A hinged lid is held at any angle by a friction slider on the deck below. Design the rigid link that joins lid and slider.

- Each end is pinned to a tongue 10 mm thick by a 5 mm pin. The two pins are parallel, with their axes 160 mm apart.
- The lid's tongue lies 27 mm to the side of the slider's, measured along the pins.
- Retaining clips on each pin stand 22.6 mm apart, and the link's end must fit between them.
- At the slider, a flat surface lies 6 mm below the pin's axis, and a spring stack begins 6.7 mm beyond the pin, on the side away from the lid. The link stands at 14 to 42° to that surface as the lid moves.
- The slider drags with 110 N on two faces, each pressed with 230 N by the springs. A pushing link also presses the slider down, which adds drag: at the steepest angle the link carries 190 N in push, and 120 N in pull.
- Warm, with solvent vapour.
- 60 a year.

The sideways offset decides the form: a straight bar would miss one of the tongues. I mill a cranked link from 6061 plate. At 60 a year this needs no bending tool, and both forks come out parallel. Bare aluminium stands the vapour.

The body is 22 mm wide and 10 mm thick. Its ends are rounded to 5 mm about the pins, so while swinging they clear the surface below by 1 mm and the spring stack by 1.7 mm. The forks are 10.4 mm wide for the 10 mm tongues, which leaves cheeks of 5.8 mm. The eyes are reamed to 5.05 mm. The crank runs between the forks with 30 mm radii.

The offset adds a moment of 190 x 27 = 5130 N·mm. If one fork took all of it, a cheek would carry about 410 N through 5.8 x 4.95 mm beside the eye, or 14 MPa. Room sets the sizes, not strength.

The model, in OpenSCAD:

```openscad
// Stay link.

$fn = 96;

STAY_L = 160;
STAY_W = 22;
STAY_T = 10;
STAY_PIN_D = 5;
TONGUE_W = 10;
LUG_X = -513;
SLIDER_X = -486;
RUN = 0.05;

offset = LUG_X - SLIDER_X;
half = STAY_W / 2;
straight = 14;
bend_r = 30;
bend = atan2(-offset, STAY_L - 2 * straight);  // angle of the slanted middle
setback = bend_r * tan(bend / 2);              // from a corner to the end of its arc
steps = 12;

// One long edge, from the bottom up, with both bends rounded.
function edge(x) = [
    [x, -STAY_T],
    for (i = [0 : steps])
        let (a = bend * i / steps)
        [x - bend_r + bend_r * cos(a), straight - setback + bend_r * sin(a)],
    for (i = [steps : -1 : 0])
        let (a = bend * i / steps)
        [x + offset + bend_r - bend_r * cos(a), STAY_L - straight + setback - bend_r * sin(a)],
    [x + offset, STAY_L + STAY_T]
];

function reversed(points) = [for (i = [len(points) - 1 : -1 : 0]) points[i]];

module rounded_rectangle(length, width, radius) {
    offset(r = radius)
        square([length - 2 * radius, width - 2 * radius], center = true);
}

// Side view: rounded ends with the pin holes.
module side_profile() {
    difference() {
        hull()
            for (y = [0, STAY_L])
                translate([y, 0]) circle(d = STAY_T);
        for (y = [0, STAY_L])
            translate([y, 0]) circle(d = STAY_PIN_D + RUN);
    }
}

difference() {
    intersection() {
        rotate([90, 0, 90])
            linear_extrude(STAY_L, center = true)
                side_profile();
        linear_extrude(2 * STAY_T, center = true)
            polygon(concat(edge(half), reversed(edge(-half))));
    }
    // forks
    for (p = [[0, 0], [offset, STAY_L]])
        translate(p)
            linear_extrude(2 * STAY_T, center = true)
                rounded_rectangle(TONGUE_W + 0.4, 26, 3);
}
```
